- Closes the top of a base leg's low front end on a welding positioner, where people step past.
- The leg is a steel channel 90 mm wide and 180 high, open on its inner side. Its top flange ends at the start of the slope.
- Datum: the leg's top surface at that point. From there the outer surface falls forward at 18° over 185 mm, measured level.
- At the front it meets an upright closing plate, which stands beneath it. The leg's web is trimmed to suit the underside.
- Load: a person's foot, say 1 kN at mid-length. No machine load passes through.
- Indoor welding shop, painted with the base.
- 24 a year.

This piece only has to replace the flange that the slope cuts away, so a length of flat bar will do. I take S235, 90 wide to match the leg and 8 thick. As a beam between its ends, 1 kN gives 1,000 × 194 / 4 = 48,500 N·mm, or about 51 MPa, which is low for this steel.

Over 185 mm level, at 18°, the bar is 185 / cos 18° = 194.5 mm long. Both ends are sawn at 18°, parallel to each other. Once the bar slopes, they stand upright: the rear end butts squarely on the cut flange, and the front end comes flush with the plate below. Two mitre cuts on stock bar need no other machining before it is welded in.

The part in CadQuery (millimetres):

```python
"""Nose top, drawn along its own slope: x runs up it from the middle of the front end, y toward the outer face, z across the leg.

The brief's datum is the outer edge of the rear end, at x = 195.8, y = 4.
"""

from math import cos, radians, tan
import cadquery as cq

LEG_W = 90
NOSE_LEN, NOSE_ANGLE, NOSE_T = 185, 18, 8
NOSE_TOP_LEN = NOSE_LEN / cos(radians(NOSE_ANGLE))
length = NOSE_TOP_LEN
t = NOSE_T
width = LEG_W
start = NOSE_ANGLE
end = NOSE_ANGLE

a, b = (t / 2 * tan(radians(angle)) for angle in (start, end))
flat = (
    cq.Workplane("XY")
    .polyline([(-a, -t / 2), (length - b, -t / 2), (length + b, t / 2), (a, t / 2)])
    .close()
    .extrude(width / 2, both=True)
)

result = flat
```
